- Drives the fast input of a hollow 50:1 reducer that turns a wafer robot's column.
- Datum: the end face of the reducer's input, which points down. This end is a ring 42 outside and 29 inside, with six M3 threads 4.5 deep on a 35.5 circle. It stands 6 below the reducer's case.
- Belt: round-tooth, 3 mm pitch, 9 wide, 92 teeth. Its middle runs 1.5 below the datum face.
- The motor's pulley has 40 teeth and flanges, at 62.27 between centres. The motor must turn 1.5 times as fast as the input.
- A cable tube 26 in diameter passes through the middle and turns only with the column.
- Speed: 240 degrees/s × 50 = 2,000 rpm.
- Peak torque: 98 N m / (50 × 0.7) = 2.8 N m.
- Wear dust is unwelcome: wafers are handled above.
- 300 a year.

A ratio of 1.5 to a 40-tooth pulley asks for 60 teeth, which makes the pulley 56.5 across the tips. At peak torque the belt pulls 2.8 / 0.0286 = 98 N. Aluminium 6061-T6 carries that easily, and hard anodising protects the teeth from wear. The blank is turned and the teeth are wire-cut, so no special hob is needed.

The belt runs only 1.5 beyond the input's end. The pulley therefore has a recess of 42 that slips 3.5 back over the ring. This centres it, and still leaves 2.5 to the reducer's case.

The web below is 6.5 thick and takes six countersunk M3 screws. Its bore of 28 leaves 1 all round the slow cable tube.

The toothed face is 10 wide for the 9 belt. It has no flanges, because those on the motor's pulley already guide the belt.

The part in FreeCAD (millimetres):

```python
"""Turn pulley."""

import math
import FreeCAD as App
import Part
from FreeCAD import Vector


def polar(radius, angle, about=Vector(0, 0, 0)):
    return about + Vector(radius * math.cos(math.radians(angle)), radius * math.sin(math.radians(angle)), 0)


def circle_of(diameter, count):
    return [polar(diameter / 2, 360 * k / count) for k in range(count)]


CLEAR = {2.5: 2.9, 3: 3.4, 4: 4.5, 5: 5.5, 6: 6.6}
LEAD_IN = 0.5  # chamfer on bores and spigots
WAVE_25_END = -33.5
WAVE_25_BORE = 29
WAVE_25_INPUT = 42
WAVE_25_INPUT_BOLTS = 35.5
HTD3_PITCH = 3
HTD3_LAND = 0.38
HTD3_GROOVE = 1.9
HTD3_DEPTH = 1.28
TURN_TEETH = 60
TURN_BELT_Z = -35
PULLEY_WIDTH = 10
TURN_WEB = WAVE_25_END - TURN_BELT_Z + PULLEY_WIDTH / 2


def countersink(shape, size, mouth, end, at):
    """Clearance holes for ISO 10642 screws, with their heads at the low end."""
    for p in at:
        base = p + Vector(0, 0, mouth)
        shape = shape.cut(Part.makeCylinder(CLEAR[size] / 2, end - mouth, base))
        shape = shape.cut(Part.makeCone(1.12 * size, size / 2, 0.62 * size, base))
    return shape


def pitch_radius(teeth):
    return teeth * HTD3_PITCH / (2 * math.pi)


def tip_diameter(teeth):
    return 2 * (pitch_radius(teeth) - HTD3_LAND)


def toothed(teeth):
    """A pulley's outline, with a round-bottomed groove on +x."""
    tip, half = tip_diameter(teeth) / 2, HTD3_GROOVE / 2
    mouth, step, edges = math.degrees(math.asin(half / tip)), 360 / teeth, []
    ease = 0.05 * HTD3_PITCH  # the tips' corners are broken
    for k in range(teeth):
        root = polar(tip - HTD3_DEPTH + half, k * step)
        next_root = polar(tip - HTD3_DEPTH + half, (k + 1) * step)
        groove = [polar(half, k * step + a, root) for a in (-90, 180, 90)]
        land = [polar(tip, (k + 0.5) * step + f * (step / 2 - mouth - math.degrees(ease / tip))) for f in (-1, 0, 1)]
        flank_start = polar(tip - ease, k * step + mouth)
        flank_end = polar(tip - ease, (k + 1) * step - mouth)
        edges += [
            Part.Arc(*groove).toShape(),
            Part.makeLine(groove[2], flank_start),
            Part.makeLine(flank_start, land[0]),
            Part.Arc(*land).toShape(),
            Part.makeLine(land[2], flank_end),
            Part.makeLine(flank_end, polar(half, (k + 1) * step - 90, next_root)),
        ]
    return Part.Face(Part.Wire(edges))


teeth = TURN_TEETH
web = TURN_WEB
high = PULLEY_WIDTH

outline = toothed(teeth)
outline.translate(Vector(0, 0, -web))
pulley = outline.extrude(Vector(0, 0, high))

pulley = pulley.cut(Part.makeCylinder(WAVE_25_INPUT / 2, high - web))
pulley = pulley.cut(Part.makeCone(WAVE_25_INPUT / 2, WAVE_25_INPUT / 2 + LEAD_IN, LEAD_IN, Vector(0, 0, high - web - LEAD_IN)))
pulley = pulley.cut(Part.makeCylinder((WAVE_25_BORE - 1) / 2, web, Vector(0, 0, -web)))
pulley = countersink(pulley, 3, -web, 0, circle_of(WAVE_25_INPUT_BOLTS, 6))

result = pulley
Part.show(result)
```
